Halfway along a welding robot's forearm, one belt hands over to the next on a short 8 mm shaft. You're designing the housing for that shaft's two ball bearings, 8 × 16 × 5 each.

Measure z outward from the forearm's middle plane. The housing sits on a milled floor at z = 76, in a recess 60.5 across, around an opening of 29 that leads into free space. Three M4 threads lie on a 44 circle at 0, 180 and 270°. To tension a belt, the housing must shift 2 mm either way along the 0–180° line. Two pulleys follow one another on the shaft from z = 80 to 105, with the belts centred at 86.5 and 99; each pulls up to 67 N, plus its tension, at 4,300 rpm. It lives under a sealed cover. We need 400 a year.

The pulleys begin only 4 mm above the floor, so the bearings have to go down through the opening. The seat is a 24 mm barrel reaching to z = 57, with a flange 56 across and 4 thick on the floor.

The bearings sit at the two ends, 18 mm apart between centres. The outer belt's 67 N alone puts 67 × 39.5 / 18 = 147 N on the outer one; closer bearings would make that worse. Between them a 14 mm bore leaves a shoulder for each outer ring, and both bores are 0.01 under size for a light press.

Barrel and flange have over 2 mm of room each side, so the seat can make its 2 mm shift. The screws run in slots 5 wide that allow the same 2 mm each way.

It is turned from 6061-T6 and bored from both ends, then slotted on the mill and anodised with the bearing seats masked.

The part in CadQuery (millimetres):

```python
"""Idler seat."""

import cadquery as cq

SMALL_FIT = 0.01
POCKET_FLOOR = 76
IDLER_SCREWS = [(22, 0), (-22, 0), (0, 22)]
IDLER_SLIDE = 2
PLATE_T = 4
INNER_PULLEY = POCKET_FLOOR + PLATE_T
IDLER_BEARINGS = (57, INNER_PULLEY - 5)
CHAMFER = 0.5

start, shoulder = IDLER_BEARINGS[0] + 5, IDLER_BEARINGS[1]
bottom = IDLER_BEARINGS[0]
seat_r = (16 - SMALL_FIT) / 2
bore_r = 14 / 2
hub_r = 24 / 2
flange_r = 56 / 2

outside = [
    (hub_r - CHAMFER, bottom),
    (hub_r, bottom + CHAMFER),
    (hub_r, POCKET_FLOOR),
    (flange_r - CHAMFER, POCKET_FLOOR),
    (flange_r, POCKET_FLOOR + CHAMFER),
    (flange_r, INNER_PULLEY - CHAMFER),
    (flange_r - CHAMFER, INNER_PULLEY),
]
inside = [
    (seat_r + CHAMFER, bottom),
    (seat_r, bottom + CHAMFER),
    (seat_r, start),
    (bore_r + CHAMFER, start),
    (bore_r, start + CHAMFER),
    (bore_r, shoulder - CHAMFER),
    (bore_r + CHAMFER, shoulder),
    (seat_r, shoulder),
    (seat_r, INNER_PULLEY - CHAMFER),
    (seat_r + CHAMFER, INNER_PULLEY),
]

part = (
    cq.Workplane("XZ")
    .polyline(outside + inside[::-1])
    .close()
    .revolve(360, (0, 0), (0, 1))
)

# tensioning slot
slots = (
    cq.Workplane("XY", origin=(0, 0, POCKET_FLOOR - 0.5))
    .pushPoints([(u, -v) for u, v in IDLER_SCREWS])
    .slot2D(2 * IDLER_SLIDE + 5, 5)
    .extrude(PLATE_T + 1)
)

result = part.cut(slots)
```
